The muffle's rear wall, which also carries its rear end: up to 130 N. From the bench under the front's middle (mm; y back, z up), its front face is y 305, against the lining and casing flanges fixed at x ±171, z 191, 281, 371. The lid lies at z 407. The base's floor is z 14, fixed at x ±120, y 316.

Through it pass (x; z): exhaust tube, 27.6 across, 0; 328, which needs support against knocks; two 10 mm thermocouples −50, −78; 330, each screwed 22 lower; four 14.6 mm heater feedthroughs ±98.2; 204.5, 359.5, screwed 18 to either side; cables in 12 mm grommets −55; 42 and 30; 42, 60, 78. Earth point −95; 66.

The muffle's underside is z 154. Below it a 120 mm fan at x 90, z 80 blows forward through this plane. Side panels: x ±191. Upper part about 200 °C, estimated. 1,000 a year.

The muffle needs a wall behind its lining and a support under its rear end. Both lie in the same plane, so one sheet runs from the lid down to the base. It is 1 mm stainless 430, laser-cut and bent, and bears the heat without a coating.

The sides turn back by 19 mm and make an angle of each edge. Beside the air window the narrower leg still has 30 + 18 = 48 mm² of metal, so 65 N gives 1.4 MPa. A foot of the same depth takes the two screws from below.

The window is L-shaped, with about 236 cm² against the fan's 144, so it hardly chokes the flow. It also leaves only 65 mm of the wall's width between muffle and base, which slows the heat on its way down.

The exhaust hole is 28.4 mm, 0.4 mm clear all round, so the sheet catches the ceramic tube when it is knocked. The feedthroughs get 0.7 mm, because their own screws hold them.

The model, in build123d:

```python
"""Casing back."""

import math
from build123d import *

DEPTH = 390
SKIN = 1
BASE_T = 2
BEND = 2 * SKIN
FOOT_H = 12
FLOOR = FOOT_H + BASE_T
BACK_Y = DEPTH - SKIN
FLANGE_X = 180
CLEAR = 4.8
PILOT = 3.2
MID_Z = 281
MOUTH_H = 132
BOARD, THIN_BOARD, HEATER_T = 25, 20, 15
REAR_Y = 255
INNER_H = MOUTH_H + 2 * (HEATER_T + BOARD)
OUTER_H = INNER_H + 2 * THIN_BOARD
CASE_END = REAR_Y + 2 * BOARD
CASE_TOP = MID_Z + OUTER_H / 2
EXHAUST_Z = 328
EXHAUST_D = 28
EXHAUST_L = 114
SENSOR_XS = (-50, -78)
SENSOR_Z = 330
SENSOR_HOLE = 11
SENSOR_LUG = 22
WIRE = 1.6
COIL_R = 4
COIL_ROWS = 14
ROW_PITCH = 14
ROWS = [(k - (COIL_ROWS - 1) / 2) * ROW_PITCH for k in range(COIL_ROWS)]
TAIL_X = ROWS[-1] + 2 * COIL_R
HEATER_Z = (MOUTH_H + HEATER_T) / 2
TAILS = [(side * (TAIL_X - WIRE / 2), MID_Z + s * (HEATER_Z + COIL_R)) for s in (-1, 1) for side in (-1, 1)]
TUBE_D = 15
EAR_T = 4
EAR_PITCH = 36
TERMINAL_BORE = 4.2
TAIL_DROP = math.sqrt((TERMINAL_BORE - WIRE) ** 2 - WIRE**2) / 2  # two wires side by side in the bottom of the bore
DOWN = (0, 0, -1)
FRONT = (0, -1, 0)
BACK = (0, 1, 0)
BOTH = (-1, 1)


def seats(points, way):
    """Places for fasteners and fittings: z points along way, out of the work."""
    return [Plane(p, x_dir=(0, 1, 0) if way[0] else (1, 0, 0), z_dir=way).location for p in points]


CASE_ROWS = [(s * (FLANGE_X - 9), MID_Z + z) for s in BOTH for z in (-90, 0, 90)]
BACK_SCREWS = seats([(x, CASE_END + SKIN, z) for x, z in CASE_ROWS], BACK)
LEG_SCREWS = seats([(s * 120, CASE_END + 11, FOOT_H) for s in BOTH], DOWN)
TUBES = seats([(x, CASE_END + SKIN, z + TAIL_DROP) for x, z in TAILS], BACK)
TUBE_SCREWS = [tube * Pos(s * EAR_PITCH / 2, 0, EAR_T) for tube in TUBES for s in BOTH]
EXHAUST, *SENSORS = seats([(0, CASE_END - BOARD, EXHAUST_Z), *[(x, CASE_END + SKIN, SENSOR_Z) for x in SENSOR_XS]], BACK)
SENSOR_SCREWS = [sensor * Pos(0, SENSOR_LUG, 1.5) for sensor in SENSORS]
GROMMETS = {name: Pos(x, CASE_END + SKIN, z) * Rot(-90, 0, 0) for name, x, z in (("sensor", -55, 42), ("signal", 30, 42), ("heater", 30, 60), ("mains", 30, 78))}
PANEL_EARTHS = [Plane(p, x_dir=DOWN, z_dir=way).location for p, way in (((-150, BACK_Y, 205), FRONT), ((-95, CASE_END + SKIN, 66), BACK))]  # on rear panel and casing


def holes(places, d, reach=7):
    with Locations(*places):
        Cylinder(d / 2, 2 * reach, mode=Mode.SUBTRACT)


def prism(plane, corners, start, end, rounds=()):
    """A polygon drawn out along the plane's axis; rounds pairs corners with their radii."""
    way = sum(plane.z_dir)
    with BuildPart() as solid:
        with BuildSketch(plane.offset(way * start)) as outline:
            Polygon(*corners, align=None)
            for corner, radius in rounds:
                fillet(outline.vertices().sort_by_distance(corner)[0], radius)
        extrude(amount=end - start, dir=plane.z_dir * way)
    return solid.part


def folded(plane, corners, start, end, t=SKIN, r=None):
    """Bent sheet: the corners trace one face, and the metal lies on their left."""
    face = [Vector(corner) for corner in corners]
    lefts = [Vector(a.Y - b.Y, b.X - a.X).normalized() for a, b in zip(face, face[1:])]
    back = [p + (a + b) * (t / (1 + a.dot(b))) for p, a, b in zip(face, [lefts[0], *lefts], [*lefts, lefts[-1]])]
    rounds = []
    for p, q, a, b in zip(face[1:], back[1:], lefts, lefts[1:]):
        outside, inside = (p, q) if a.cross(b).Z > 0 else (q, p)
        rounds += [(outside, (r or t) + t), (inside, r or t)]
    return prism(plane, [*face, *back[::-1]], start, end, rounds)


with BuildPart() as back:
    add(folded(Plane.YZ, [(CASE_END, CASE_TOP), (CASE_END, FLOOR), (CASE_END + 19, FLOOR)], BEND - FLANGE_X, FLANGE_X - BEND))
    add(folded(Plane.XY, [(-FLANGE_X, CASE_END + 19), (-FLANGE_X, CASE_END), (FLANGE_X, CASE_END), (FLANGE_X, CASE_END + 19)], FLOOR + BEND, CASE_TOP))
    with BuildSketch(Plane.XZ.offset(-CASE_END)) as window:  # for the fan's air
        Polygon((-145, 150), (-145, 94), (44, 94), (44, 26), (150, 26), (150, 150), align=None)
        fillet(window.vertices(), 10)
    extrude(amount=-SKIN, mode=Mode.SUBTRACT)
    holes(GROMMETS.values(), 12)
    holes(BACK_SCREWS, CLEAR)
    holes(LEG_SCREWS + SENSOR_SCREWS + TUBE_SCREWS, PILOT)
    holes(PANEL_EARTHS, 4)
    holes(SENSORS, SENSOR_HOLE)
    holes(TUBES, TUBE_D + 1)
    holes([EXHAUST], EXHAUST_D + 0.4, EXHAUST_L)  # bears the tube against knocks

result = back.part
```
